The foot carries a six-axis robot arm on a flat steel plate. Heights are from the plate.

- Plate: four M8 threads on a 132 mm circle at 45°. The screws go in from above.
- First joint, at 80 mm: a 107 mm flange with an 87.9 mm spigot, 2.5 mm deep. Ten M4 screws on a 99 mm circle, first at 18°, reach 7 mm into the foot; a 4 mm dowel sits at 72° and reaches 5 mm in. A 116 mm barrel turns just above.
- An 8 mm cable enters from the side at 0°, 17 mm up, through an M16 gland, and rises through the middle.
- The cable's earth core ends at an M5 screw inside, fitted before mounting.
- Loads: 160 N m tilting, 70 N m twist.
- Room: 130 mm radius. Dust and splashes.
- 200 a year.

Wide at the plate and narrow at the joint, the foot is a hollow cone: 149 mm across below, 116 mm above to match the barrel. It is turned from thick 6061-T6 tube, since the 106 mm bore would waste most of a solid bar.

The bore gives the cable room to turn upward. Above it a 13 mm thick ring is left, bored to 88 mm for the spigot and deep enough for the M4 threads. The wall below the ring is about 6 mm at its thinnest; at 160 N m it sees about 3 MPa.

Four pockets, 14 mm wide and open to the outside, let the M8 heads down to a 12 mm thick seat. Tilting adds about 1.2 kN to the worst screw.

At the gland a milled flat leaves 14 mm of wall for the thread and seats the seal. It runs straight across the foot, 67 mm from the axis and 65 mm wide at the base, so that a spanner reaches the gland's 19 mm hexagon. A round recess 24 mm wide would sink the hexagon about 6 mm deep, where the seal couldn't be tightened. The gland is tightened before mounting, since the spanner's head, about 40 mm wide, would strike the plate. The earth screw has its own pocket underneath, open to the bore, so its ring terminal stays clear of the plate.

CAD program (build123d, mm):

```python
"""Foot."""

import math
from types import SimpleNamespace
from build123d import *

PITCH = {2: 0.4, 2.5: 0.45, 3: 0.5, 4: 0.7, 5: 0.8, 6: 1, 8: 1.25}
TAP_DRILL = {2: 1.6, 2.5: 2.05, 3: 2.5, 4: 3.3, 5: 4.2, 6: 5, 8: 6.8}
CLEAR = {2: 2.4, 2.5: 2.9, 3: 3.4, 4: 4.5, 5: 5.5, 6: 6.6, 8: 9}
RUN_OUT = 2  # pitches drilled below a blind thread
POINT = 0.3  # height of a 118 degree drill point, in diameters
LEAD_IN = 0.5
GLAND_D = 16
SHOULDER_H = 152
CAP_LAND_H = 0.7
CODE_GAP = 3
BOARD_T = 1.6
DRIVE_DOWEL_OUT = 3.5


def joint_size(**sizes):
    """One size of joint. z runs from the output face to the cap, and the side port looks along +x."""
    j = SimpleNamespace(**sizes)
    j.face_phase, j.dowel_angle = 180 / j.face_n, 720 / j.face_n
    j.shaft_d, j.bearing_d, j.bearing_w = j.bearing
    j.tail_d, j.tail_bearing_d, j.tail_w = j.tail_bearing
    j.tube_bore, j.tube_seat, j.flats = j.tube_d - 2 * j.tube_wall, j.tube_d - 1, j.shaft_end - 1
    j.code_hub_d = j.tail_d + 4.5
    j.cam_top = j.gear_top - 3
    j.cam_z = j.cam_top - j.cam_h
    j.front_bearing = j.gear_top + 1
    j.plate_floor = j.front_bearing + j.bearing_w
    j.plate_top = j.plate_floor + 2
    j.ledge = j.plate_top + j.can_flange_t
    j.mount_seat = j.ledge + j.ledge_t
    j.stack_z = j.plate_top + 1 + j.winding_h
    j.stack_top = j.stack_z + j.stack_h
    j.rear_bearing = j.stack_top + j.winding_h + 2
    j.can_top = j.rear_bearing + j.bearing_w + 2
    j.disc_z = j.can_top + 2
    j.brake_top = j.can_top + j.brake_h
    j.shaft_top = j.brake_top + 4
    j.tail_top = j.shaft_top - 3
    j.tail_z = j.tail_top - j.tail_w
    j.code_z = j.shaft_top + 2
    j.board_z = j.code_z + CODE_GAP
    j.board_top = j.board_z + BOARD_T
    j.tube_top = j.board_z + 0.5
    j.dowel_z = j.ledge + DRIVE_DOWEL_OUT - j.drive_dowel[1]
    j.cap_z = j.length + CAP_LAND_H
    j.port = Pos(j.port_out, 0, j.port_at) * Rot(0, 90, 0)
    return j


LARGE = joint_size(
    name="Large", d=116, length=131, port_at=72, port_out=66, blend=7, ring_bore=98, cap_pcd=106.5, cap_n=4, cap_m=2.5, cap_screw=10,
    bore=108, port_ring=13, way_w=28, lug_w=8, lug_h=12, seal_d=112, seal_h=4,
    face_pcd=99, face_n=10, face_m=4, face_screw=14, face_depth=8.5, pilot=88, dowel=(4, 10),
    flange_d=107, flange_t=7, hub_d=26, hub_h=6, tube_d=16, tube_wall=1.5, tail_bearing=(15, 21, 4), tail_name="6702", shaft_seal_d=22,
    gear_d=90, gear_top=44, roller_d=70, roller_top=21, pitch_d=64, cam_h=11, gear_pilot=70,
    out_pcd=50, out_n=8, out_m=6, out_screw=16, gear_pcd=79, gear_n=12, gear_phase=15, gear_m=4, gear_screw=10,
    plate_d=106, can_d=82, can_pilot=84, can_flange_t=10, can_pcd=95, can_m=4, can_screw=12,
    ledge_t=7, mount_m=6, mount_hole=6.6, mount_screw=25, drive_dowel=(6, 18),
    bearing=(25, 37, 7), bearing_name="6805", shaft_bore=19, shaft_end=24, hub_tight=0.03, rotor_seat=28, collar_d=33,
    stator_d=76, rotor_d=42, stack_h=16, winding_h=4, slots=18, poles=16,
    brake_d=60, brake_h=15, brake_pcd=52, brake_seat=10, brake_screw=16, small_m=3, standoff_af=5, standoff_pcd=67, lead_hole=6,
    code_d=(33, 44), board_d=96, notch_x=35, notch_w=28, amps=7)
FOOT_D, FOOT_RIM, FOOT_CONE_TOP = 149, 14, 62
FOOT_H = SHOULDER_H - LARGE.port_at
FOOT_PCD, FOOT_SEAT, FOOT_POCKET = 132, 12, 14  # four M8
FOOT_GLAND_Z, FOOT_GLAND_X, FOOT_GLAND_MILL = 17, 67, 80  # the face mill clears the foot's whole width, for a spanner on the gland
FOOT_EARTH_R, FOOT_EARTH_Z, FOOT_EARTH_THREAD = 59, 9, 12  # earth screw in a pocket under the foot
FOOT_BORE = 106
FLIP = Rot(180, 0, 0)
X = Vector(1, 0, 0)
CUT = Mode.SUBTRACT
UPRIGHT = (Align.CENTER, Align.CENTER, Align.MIN)


def outline(points, plane=Plane.XZ, radius=0):
    with BuildSketch(plane) as sketch:
        with BuildLine():
            Polyline(*points, close=True)
        make_face()
        if radius:
            fillet(sketch.vertices(), radius)
    return sketch.sketch


def turned(profile, mode=Mode.ADD):
    """Revolves (radius, z) points about z."""
    revolve(outline(profile), Axis.Z, mode=mode)


def broken(*points):
    """A profile from (radius, z) corners; a third number chamfers that corner."""
    out = []
    for before, corner, after in zip(points[-1:] + points[:-1], points, points[1:] + points[:1]):
        if len(corner) == 2:
            out.append(corner)
            continue
        for other in (before, after):
            share = corner[2] / math.dist(corner[:2], other[:2])
            out.append((corner[0] + (other[0] - corner[0]) * share, corner[1] + (other[1] - corner[1]) * share))
    return out


def rod(start, way, d, length, mode=Mode.ADD):
    with Locations(Plane(start, z_dir=way)):
        Cylinder(d / 2, length, align=UPRIGHT, mode=mode)


def circle_of(pcd, count, z=0, phase=0):
    return [Rot(0, 0, phase + 360 * k / count) * Pos(pcd / 2, 0, z) for k in range(count)]


def radial(radius, z, angles):
    return [Rot(0, 0, angle) * Pos(radius, 0, z) * Rot(0, 90, 0) for angle in angles]


def within(frames, seats):
    return [frame * seat for frame in frames for seat in seats]


def sink(seats, profile):
    """Cuts a round hole of that (radius, z) profile at each seat."""
    tool = Solid.revolve(outline(profile).face(), 360, Axis.Z)
    with Locations(*seats):
        add(tool, mode=CUT)


def drilled(seats, d, depth, point=False):
    sink(seats, [(0, 0), (d / 2, 0), (d / 2, -depth), (0, -depth - POINT * d * point)])


def tapped(seats, m, depth):
    core, floor = TAP_DRILL[m], depth + RUN_OUT * PITCH[m]
    sink(seats, [(0, 0), (m / 2, 0), (m / 2, -depth), (core / 2, -depth), (core / 2, -floor), (0, -floor - POINT * core)])


FOOT_BOLTS = circle_of(FOOT_PCD, 4, 0, 45)


def lifted(seats, z):
    return within([Pos(0, 0, z)], seats)


def face_screws(j, z=0):
    return circle_of(j.face_pcd, j.face_n, z, j.face_phase)


def face_dowel(j, z=0):
    return circle_of(j.face_pcd, 1, z, j.dowel_angle)


def reamed(seats, d, depth):
    core = d - 0.2
    sink(seats, [(0, 0), (d / 2, 0), (d / 2, -depth), (core / 2, -depth), (core / 2, -depth - 1), (0, -depth - 1 - POINT * core)])


def foot_profile():
    pilot, under = LARGE.pilot / 2, FOOT_H - LARGE.port_ring
    return broken((FOOT_BORE / 2, 0, LEAD_IN), (FOOT_D / 2, 0, LEAD_IN), (FOOT_D / 2, FOOT_RIM), (LARGE.d / 2, FOOT_CONE_TOP, 8), (LARGE.d / 2, FOOT_H, 0.3),
                  (pilot, FOOT_H, LEAD_IN), (pilot, under), (FOOT_BORE / 2, under, 3))


FOOT_GLAND = radial(FOOT_GLAND_X, FOOT_GLAND_Z, [0])
FOOT_EARTH = Pos(0, FOOT_EARTH_R, FOOT_EARTH_Z) * FLIP

with BuildPart() as foot:
    turned(foot_profile())
    tapped(face_screws(LARGE, FOOT_H), LARGE.face_m, LARGE.face_depth)
    reamed(face_dowel(LARGE, FOOT_H), LARGE.dowel[0], LARGE.dowel[1] / 2)
    with BuildSketch(Plane.XY.offset(FOOT_SEAT)):
        with PolarLocations(FOOT_PCD / 2 + FOOT_POCKET, 4, 45):
            SlotOverall(3 * FOOT_POCKET, FOOT_POCKET)
    extrude(amount=FOOT_H, mode=CUT)
    drilled(lifted(FOOT_BOLTS, FOOT_SEAT), CLEAR[8], FOOT_SEAT)
    rod((FOOT_GLAND_X, 0, FOOT_GLAND_Z), X, FOOT_GLAND_MILL, 20, CUT)
    drilled(FOOT_GLAND, GLAND_D, 20)
    with BuildSketch(Plane((0, FOOT_EARTH_R - FOOT_POCKET / 2, 0))):
        SlotOverall(2 * FOOT_POCKET, FOOT_POCKET, rotation=90)
    extrude(amount=FOOT_EARTH_Z, mode=CUT)
    tapped([FOOT_EARTH], 5, FOOT_EARTH_THREAD)

result = foot.part
```
